Inside a delivery robot's base, a wheel rocker swings up until it meets a plastic buffer. This part hangs the buffer from the plate above.
- The plate is 3 mm thick, with a 6.6 mm hole for an M6 screw from above.
- The buffer is 16 mm across, with an M6 stud 10 mm long. Its back must lie 26 mm below the plate's underside.
- The rocker meets the buffer's free face, 14 mm across, at a tilt of 6 or 7°, so it bears first on the edge, 7 mm off the post's axis. It presses up with 620 N at rest, and about twice that in a knock.
- It works indoors, in a closed base.
- 2,000 are needed a year, four to a robot.

The load is compression, at most 7 mm off the axis, so this is a plain round post, 26 mm long, turned from 16 mm bar of 6061-T6. That matches the buffer's back, which is supported to within 0.5 mm of its edge. At the chamfered ends 144 mm² remains around the thread's countersunk mouth, so 1,240 N gives 9 MPa. At 7 mm off the axis it also bends the post with 8.7 N·m, which adds 27 MPa on a section modulus of 320 mm³. The tilted rocker's sideways push, about 150 N, works against that bending. The sum of 36 MPa is far below the alloy's yield point of about 240 MPa.

One M6 thread runs right through. An M6 × 16 screw reaches 13 mm in from the top and the stud 10 mm from below, which leaves 3 mm between them. Two blind holes would not fit: their drill points alone would use up those 3 mm. A through hole is also drilled and tapped from one end, in one chucking.

Both ends have a 0.5 mm chamfer, so no burr on the rim keeps the post from sitting square on the plate. That frees only the rims, though, and the tap raises a lip at the thread's mouths: both are countersunk at 90° to 6.5 mm, which still lies within the plate's 6.6 mm hole. The mouth at the parted-off end is countersunk in a second chucking.

CAD program (FreeCAD, mm):

```python
"""Stop post. Tapped through, for its screw and the buffer's stud.

z = 0 is the end on the buffer's back; the plate's underside lies on the other end, at z = 26.
DECK_Z and BUFFER_Z are heights above the floor, of the plate's underside and the buffer's free face.
"""

import FreeCAD as App
import Part
from FreeCAD import Vector

DECK_Z = 143
SPACER_D = 16
BUFFER_Z = 109
BUFFER_T = 8
STOP_POST_L = DECK_Z - BUFFER_Z - BUFFER_T
MOUTH_D = 6.5  # of the thread's countersinks, which clear the tap's lip
UP = Vector(0, 0, 1)
DOWN = Vector(0, 0, -1)

d = SPACER_D
length = STOP_POST_L
thread = STOP_POST_L

post = Part.makeCylinder(d / 2, length)
post = post.makeChamfer(0.5, [e for e in post.Edges if isinstance(e.Curve, Part.Circle)])
post = post.cut(Part.makeCylinder(6 / 2, thread, Vector(0, 0, length), DOWN))
# a 90 degree countersink at each mouth
for p, way in ((Vector(0, 0, length), DOWN), (Vector(0, 0, 0), UP)):
    post = post.cut(Part.makeCone(MOUTH_D / 2, 0, MOUTH_D / 2, p, way))

result = post
Part.show(result)
```
